Behind an opening in the side of a robot's forearm, four cable couplers are plugged together. A cover is wanted for it.

- Opening: 128 x 66 mm with 20 mm corners. All positions are from its middle.
- Eight M4 threads in a flat milled face round it: (0, ±50), (±73, 0) and (±62, ±35).
- A thin rubber gasket, 0.8 mm when squeezed, lies between.
- Stone dust must stay out, and a knock from a crate corner shouldn't dent the cover on to the couplers.
- It moves with the arm, so grams count a little.
- Fitters take it off with a hex key.
- 300 a year.

A cover that keeps dust out must press its gasket evenly, and one that takes knocks must be stiff over the opening. So the thickness varies: 3 mm at the rim under the screws, and 5 mm over a raised field of 128 x 66 mm that matches the opening.

The outline follows the screws at a small distance, about 162 mm long. The two middle screws stand further out than the long edges would cover, so each has a small ear. No two neighbouring screws are more than 64 mm apart. The field's corners are rounded by 18 mm, which leaves nearly 4 mm beside the heads of the corner screws.

At 300 a year a press tool wouldn't pay, so it is milled from 6061 plate, tumbled and painted. Aluminium keeps it light.

CAD program (CadQuery, mm):

```python
"""Hatch."""

import cadquery as cq

M4_CLEARANCE = 4.5


def corners(half_u, half_v, centre=(0, 0)):
    return [(centre[0] + i * half_u, centre[1] + j * half_v) for i, j in ((1, 1), (-1, 1), (-1, -1), (1, -1))]


HATCH_THICK = 5
HATCH_OUTLINE = [(i * x, i * z, r) for i in (1, -1) for x, z, r in ((82, 0, 60), (74, 48, 16), (14, 48, 6), (0, 61, 7), (-14, 48, 6), (-74, 48, 16))]  # with an ear above and below
HATCH_SCREWS = [(0, 50), (0, -50), (73, 0), (-73, 0), *corners(62, 35)]

HATCH_RIM, HATCH_CROWN = 3, (128, 66, 18)

hatch = cq.Workplane("XY").polyline([(x, y) for x, y, r in HATCH_OUTLINE]).close().extrude(HATCH_RIM)
for x, y, r in HATCH_OUTLINE:
    hatch = hatch.edges(cq.selectors.NearestToPointSelector((x, y, HATCH_RIM / 2))).fillet(r)

hatch = (
    hatch.faces(">Z")
    .workplane(origin=(0, 0, HATCH_RIM))
    .pushPoints(HATCH_SCREWS)
    .hole(M4_CLEARANCE)
)

width, height, radius = HATCH_CROWN
crown = cq.Workplane("XY").rect(width, height).extrude(HATCH_THICK).edges("|Z").fillet(radius)

result = hatch.union(crown)
```
